The top of a palletizing cell's base joins the frame's beams and carries an arm column and sheet covers. Screws can only be driven from above.

From the column's axis, x pointing away from the conveyor:
- Frame outline: x -540 to 880, y ±405. Only the front beam, x -540 to -440, runs on to y ±890, where it takes the pallet rails and stays bare.
- Column: M16 screws at (±135, ±70) and (±70, ±135), dowels of 10 mm at (-135, -135) and (135, 135). They run on into a threaded pad below. Peak tilting moment 1,050 Nm.
- Covers: M5 at x -142, 160, 394 and 718 on y ±189, and at y -120, 0 and 120 on x -234 and 824.
- Conveyor tie: M6 at (-428, -200) and (-404, -200).
- Lead grommet for a 30 mm hole at (330, 0).
- M20 x 1.5 mains gland at (730, 40).

Dry hall, 200 a year.

One S235 plate, 1,420 x 810 x 6 mm, covers the frame, all but the front beam's ends. Laser cutting suits a flat piece with this many holes, and the plate welds straight to the beams.

Since nobody can hold a nut below, the small screws thread into the plate itself. Six millimetres give M5 7.5 turns, M6 six and the mains gland four.

The column's load shouldn't rest on those 6 mm. Its eight screws pass through 17.5 mm holes into the pad, so the deck is only clamped between two thick plates. The arm turns all round, so the moment can point straight at a screw, √(135² + 70²) = 152 mm from the axis. That screw pulls 1,050,000 x 152 / (4 x 135² + 4 x 70²) = 1.7 kN.

The two 10 mm dowel holes are reamed together with the pad after welding, so that heat can't shift one against the other. The corners have a 5 mm radius.

The part in build123d (millimetres):

```python
"""Deck."""

from build123d import *

CLEAR = {3: 3.4, 4: 4.5, 5: 5.5, 6: 6.6, 8: 9, 10: 11, 16: 17.5}
BASE_X0, BASE_X1, BASE_W, DECK_T = -540, 880, 810, 6
COLUMN_PINS = [(i * 135, i * 135) for i in (-1, 1)]
COLUMN_PIN = 10
COLUMN_BOLTS = [(i * a, j * b) for a, b in ((135, 70), (70, 135)) for i in (-1, 1) for j in (-1, 1)]
CAB_X0 = -220
CAB_X1 = 810
CAB_W = 350
CAB_SCREW_OUT = 14
COVER_SCREWS, CABINET_SCREWS, END_SCREWS = (-142, 160), (394, 718), (-120, 0, 120)
MAINS_GLAND, GLAND_THREAD = (730, 40), 20  # the cord comes up through the deck, inside the cabinet
LINK_Y = -200
LINK_SCREWS = (-428, -404)
TOP = (Align.CENTER, Align.CENTER, Align.MAX)


def drilled(places, diameter, depth, above=0):
    """Holes that go down from each place; above clears a curved face."""
    with Locations(*[p * Pos(0, 0, above) for p in places]):
        Cylinder(diameter / 2, depth + above, align=TOP, mode=Mode.SUBTRACT)


def rounded(length, width, radius, plane=Plane.XY, at=((0, 0),)):
    with BuildSketch(plane) as sketch:
        with Locations(*at):
            RectangleRounded(length, width, radius)
    return sketch.sketch


SKIRT_Y = CAB_W / 2 + CAB_SCREW_OUT
COVER_HOLES = [(x, j * SKIRT_Y) for x in COVER_SCREWS for j in (-1, 1)] + [(CAB_X0 - CAB_SCREW_OUT, y) for y in END_SCREWS]
CABINET_HOLES = [(x, j * SKIRT_Y) for x in CABINET_SCREWS for j in (-1, 1)] + [(CAB_X1 + CAB_SCREW_OUT, y) for y in END_SCREWS]
DECK_WAY = (330, 0)  # sensor and lamp leads

with BuildPart() as deck:
    extrude(rounded(BASE_X1 - BASE_X0, BASE_W, 5, at=[((BASE_X0 + BASE_X1) / 2, 0)]), -DECK_T)
    drilled([Pos(*p) for p in COLUMN_BOLTS], CLEAR[16], DECK_T)
    drilled([Pos(*p) for p in COLUMN_PINS], COLUMN_PIN, DECK_T)
    drilled([Pos(*p) for p in COVER_HOLES + CABINET_HOLES], 5, DECK_T)
    drilled([Pos(x, LINK_Y) for x in LINK_SCREWS], 6, DECK_T)
    drilled([Pos(*DECK_WAY)], 30, DECK_T)
    drilled([Pos(*MAINS_GLAND)], GLAND_THREAD, DECK_T)

result = deck.part
```
